We need a bracket that holds an action camera on a gripper's lid and lets the user tilt it by hand.

Take the lid's top as z = 0, its centre line as x = 0 and its front edge as y = 0; right is as seen from the front. The lid ends at y = 95. It offers M3 threads at (±35, 70), (±35, 90) and (0, 90), and has four driver holes at (±10, 69) and (±10, 82) that the bracket should cover.

The camera weighs 183 g, centred about 34 mm above its pivot. It has two mounting fingers 3.2 mm thick at 6.5 mm pitch, with a cross hole for M5; other cameras of this family have finger ends up to R7.5. A thumb screw enters from the right and pulls on a standard M5 nut, 8 mm across flats, which must stay put when the screw is out. The lens lies 19.5 mm to the right of the fingers' middle and must sit at x = 0. Tilt: 70 degrees both ways. Yearly need: 300.

Friction must hold the camera's tilt: 1.8 N at 34 mm is only 0.06 N m, so squeezed prongs are enough.

The pivot goes to x = -19.5, which centres the lens, and 24.5 mm above the lid for the tilt. Three prongs, 19 mm wide together, leave two slots of 3.4 mm for the 3.2 mm fingers. The slots reach 9 mm below the pivot, so R7.5 ends fit too.

The bracket is printed in PETG on its front face, so the prongs bend along the layers instead of splitting them. Stays behind and to the right brace their root.

The nut sits in a hexagonal pocket 3.4 mm deep. Three small ribs bite 0.1 mm into its flats and keep it there without the screw.

The base is 80 × 30 × 4 mm, covers the driver holes and has five counterbored M3 holes.

CAD program (FreeCAD, mm):

```python
"""Camera mount."""

import math

import FreeCAD as App
import Part
from FreeCAD import Vector

PUSH = 0.15
CLEAR_D = 3.4
HEAD_D = 6.3
HEAD_DEPTH = 1.8
BODY_L = 95
PLATE_W, PLATE_FRONT, PLATE_T, PLATE_CORNER = 80, 65, 4, 4
PLATE_SCREWS = [(35, 70), (-35, 70), (35, 90), (0, 90), (-35, 90)]
PIVOT_X, PIVOT_H, PRONG_R, PRONGS_W = -19.5, 24.5, 8, 19
PIVOT_Y = PLATE_FRONT + PRONG_R
TAB_PITCH = 6.5
M5_CLEAR = 5.3
TAB_SLOT, TAB_SLOT_DEPTH, TAB_SLOT_R = 3.4, 9, 1.2
STAY_H, STAY_SIDE, STAY_BACK, STAY_R = 9.5, 5, 12, 1
NUT_FLATS = 8
NUT_DEPTH = 3.4
NUT_RIB_R, NUT_RIB_BITE = 0.6, 0.1  # the bite of each of three ribs
X = Vector(1, 0, 0)


def holes(points, d, mouth, end):
    """Upright holes from the level of their mouth to that of their end."""
    return [Part.makeCylinder(d / 2, abs(end - mouth), Vector(x, y, min(mouth, end))) for x, y in points]


def upright(shape):
    """The upright edges of a plate."""
    return [e for e in shape.Edges if e.BoundBox.ZLength > PLATE_T / 2]


def around_pivot(r, angle):
    """A point on the left face of the post, at a radius and an angle about the pivot."""
    a = math.radians(angle)
    return Vector(left, PIVOT_Y + r * math.cos(a), PIVOT_H + r * math.sin(a))


left, right, back = PIVOT_X - PRONGS_W / 2, PIVOT_X + PRONGS_W / 2, PIVOT_Y + PRONG_R

plate = Part.makeBox(PLATE_W, BODY_L - PLATE_FRONT, PLATE_T, Vector(-PLATE_W / 2, PLATE_FRONT, 0))
plate = plate.makeChamfer(PLATE_CORNER, upright(plate))
plate = plate.makeFillet(2, upright(plate))

# The post, stayed to the rear and to the right
sides = Part.makePolygon([
    Vector(left, back, PIVOT_H),
    Vector(left, back, PLATE_T + STAY_H),
    Vector(left, back + STAY_BACK, PLATE_T),
    Vector(left, PLATE_FRONT, PLATE_T),
    Vector(left, PLATE_FRONT, PIVOT_H),
])
top = Part.Arc(around_pivot(PRONG_R, 180), around_pivot(PRONG_R, 90), around_pivot(PRONG_R, 0)).toShape()
post = Part.Face(Part.Wire(sides.Edges + [top])).extrude(X * PRONGS_W)
post = post.cut(Part.makeCylinder(M5_CLEAR / 2, PRONGS_W, around_pivot(0, 0), X))
mount = plate.fuse(post).removeSplitter()
foot = [
    e for e in mount.Edges
    if abs(e.CenterOfMass.x - left) < 0.01 and abs(e.CenterOfMass.z - PLATE_T) < 0.01
]
mount = mount.makeFillet(STAY_R, foot)

stay = Part.Face(Part.makePolygon([
    Vector(right, PLATE_FRONT, PLATE_T),
    Vector(right + STAY_SIDE, PLATE_FRONT, PLATE_T),
    Vector(right, PLATE_FRONT, PLATE_T + STAY_H),
    Vector(right, PLATE_FRONT, PLATE_T),
])).extrude(Vector(0, 2 * PRONG_R, 0))
mount = mount.fuse(stay).removeSplitter()

slot_floor = PIVOT_H - TAB_SLOT_DEPTH
for x in (PIVOT_X - TAB_PITCH / 2, PIVOT_X + TAB_PITCH / 2):
    slot = Part.makeBox(
        TAB_SLOT, 4 * PRONG_R, 2 * TAB_SLOT_DEPTH,
        Vector(x - TAB_SLOT / 2, PLATE_FRONT - PRONG_R, slot_floor),
    )
    slot = slot.makeFillet(TAB_SLOT_R, [
        e for e in slot.Edges
        if e.BoundBox.YLength > PRONG_R and abs(e.CenterOfMass.z - slot_floor) < 0.01
    ])
    mount = mount.cut(slot)

# Pocket for the nut, with three crush ribs that keep it when the thumb screw is out
nut_corner = (NUT_FLATS / 2 + PUSH) / math.cos(math.radians(30))
hexagon = Part.makePolygon([around_pivot(nut_corner, 30 + 60 * i) for i in range(7)])
pocket = Part.Face(hexagon).extrude(X * NUT_DEPTH)
for angle in (60, 180, 300):
    rib = around_pivot(NUT_FLATS / 2 - NUT_RIB_BITE + NUT_RIB_R, angle)
    pocket = pocket.cut(Part.makeCylinder(NUT_RIB_R, NUT_DEPTH, rib, X))
mount = mount.cut(pocket)

mount = mount.cut(holes(PLATE_SCREWS, CLEAR_D, PLATE_T, 0))
mount = mount.cut(holes(PLATE_SCREWS, HEAD_D, PLATE_T, PLATE_T - HEAD_DEPTH))

result = mount.removeSplitter()
Part.show(result)
```
